The moving slider of a linear slide needs a hood over the place where a dust strip, 20 mm wide, rises and falls again. Heights are from the fixed side covers' top, lengths and widths from the slider's middle.

The strip rises to 6.1 and is flat again 53.3 from the middle, each way. Two load pads, from 10.6 to 21 across and 29.5 each way along, stand 11 high, and a plate is bolted on them. The hood rests on seats 8 high, with M2 threads at (±16, ±34) that bear 0.08 N m.

Under each end, 46 from the middle, it carries a small shoe that presses the strip down. The shoe has a socket, 17 by 7 and 3 deep, whose mouth meets the hood's ceiling at height 8. Screw heads 1.3 high and 5.8 across, at ±15, pass beneath the hood's ends.

5,000 a year, indoors.

The strip's wave sets the length: 110 mm covers it with 1.7 mm to spare at each end. The hood is moulded in PC-ABS V0, 50 mm wide with 2 mm walls, and parts at its rim.

Its rim runs 0.6 mm above the side covers. Notches at the ends rise to 1.8 mm, so the screw heads pass with 0.5 mm.

The top is 10 mm high. The pads come through two windows and stand 1 mm proud, so the bolted plate bears on metal and never squeezes the plastic.

Each shoe sits on a collar, 2.5 mm long, moulded under the ceiling. The collar is 0.04 mm a side larger than the shoe's socket and holds it by a press fit. Its free end is chamfered outside by 0.3 mm, to enter the socket, and its middle is hollow, with 1.2 mm walls.

Four countersunk M2 holes keep the heads flush under the plate. Corners are rounded to 6 mm and the top edge to 3.5 mm.

CAD program (CadQuery, mm):

```python
"""Slider cover. z = 0 lies 48.5 mm below the side covers' top."""

import math

import cadquery as cq

SIDES = (-1, 1)
CLEAR = {2: 2.4, 2.5: 2.9, 3: 3.4, 4: 4.5, 5: 5.5}  # clearance holes of metric screws, by size
SUNK = 2.24  # ISO 10642 head, in diameters
LEAD_IN = 0.3
WING_X = 21
WING_TOP_H = 56.5
CHANNEL_X = 10.6
PAD_L = 59
HOOD_SCREWS = [(s * 16, t * 34) for s in SIDES for t in SIDES]
HOOD_W, HOOD_L, HOOD_H, HOOD_WALL = 50, 110, 49.1, 2  # the slider cover
HOOD_R, HOOD_EDGE = 6, 3.5
COVER_SCREW_X = 15
STRIP_W = 20
SHOE_Y = (41, 51)
SHOE_SEAT, SHOE_GRIP = (1.5, 3), 0.04  # wall and depth where a shoe grips its collar under the slider cover; interference a side
COLLAR_WALL, COLLAR_L = 1.2, 2.5
COLLAR_DRAFT = COLLAR_L * math.tan(math.radians(1))

HOOD_TOP_H = WING_TOP_H + HOOD_WALL


def rounded(width, length, r):
    return cq.Sketch().rect(width, length).vertices().fillet(r)


def shoe_outline(wall, grow=0):
    """A shoe's outline, drawn in by wall, then grown all round."""
    return rounded(
        STRIP_W - 2 * wall + 2 * grow,
        SHOE_Y[1] - SHOE_Y[0] - 2 * wall + 2 * grow,
        max(2.5 - wall, 0.5) + grow,
    )


def shoe_collar():
    base = cq.Workplane("XY", origin=(0, sum(SHOE_Y) / 2, WING_TOP_H - COLLAR_L))
    bore = base.placeSketch(shoe_outline(SHOE_SEAT[0] + COLLAR_WALL, COLLAR_DRAFT)).extrude(COLLAR_L, taper=1)
    return (
        base.placeSketch(shoe_outline(SHOE_SEAT[0] - SHOE_GRIP))
        .extrude(COLLAR_L)
        .faces("<Z")
        .edges()
        .chamfer(LEAD_IN)
        .cut(bore)
    )


def hood_body(wall):
    return (
        cq.Workplane("XY", origin=(0, 0, HOOD_H))
        .placeSketch(rounded(HOOD_W - 2 * wall, HOOD_L - 2 * wall, HOOD_R - wall))
        .extrude(HOOD_TOP_H - HOOD_H - wall, taper=2)
        .faces(">Z")
        .edges()
        .fillet(HOOD_EDGE - wall)
    )


def hood_windows():
    return (
        cq.Workplane("XY", origin=(0, 0, WING_TOP_H - 0.5))
        .pushPoints([(s * (CHANNEL_X + WING_X) / 2, 0) for s in SIDES])
        .rect(WING_X - CHANNEL_X + 0.4, PAD_L + 0.6)
        .extrude(2 * HOOD_WALL)
        .edges("|Z")
        .fillet(0.4)
    )


def hood_notches():
    """The side covers' screws pass under its ends."""
    return (
        cq.Workplane("XZ")
        .pushPoints([(s * COVER_SCREW_X, HOOD_H - 0.4) for s in SIDES])
        .rect(8, 3.2)
        .extrude(HOOD_L / 2, both=True)
        .edges("|Y")
        .fillet(1)
    )


collar = shoe_collar()
cover = (
    hood_body(0)
    .cut(hood_body(HOOD_WALL))
    .cut(hood_windows())
    .cut(hood_notches())
    .union(collar)
    .union(collar.rotate((0, 0, 0), (0, 0, 1), 180))
)

result = (
    cover.faces(">Z")
    .workplane(origin=(0, 0, HOOD_TOP_H))
    .pushPoints(HOOD_SCREWS)
    .cskHole(CLEAR[2], 2 * SUNK, 90)
)
```
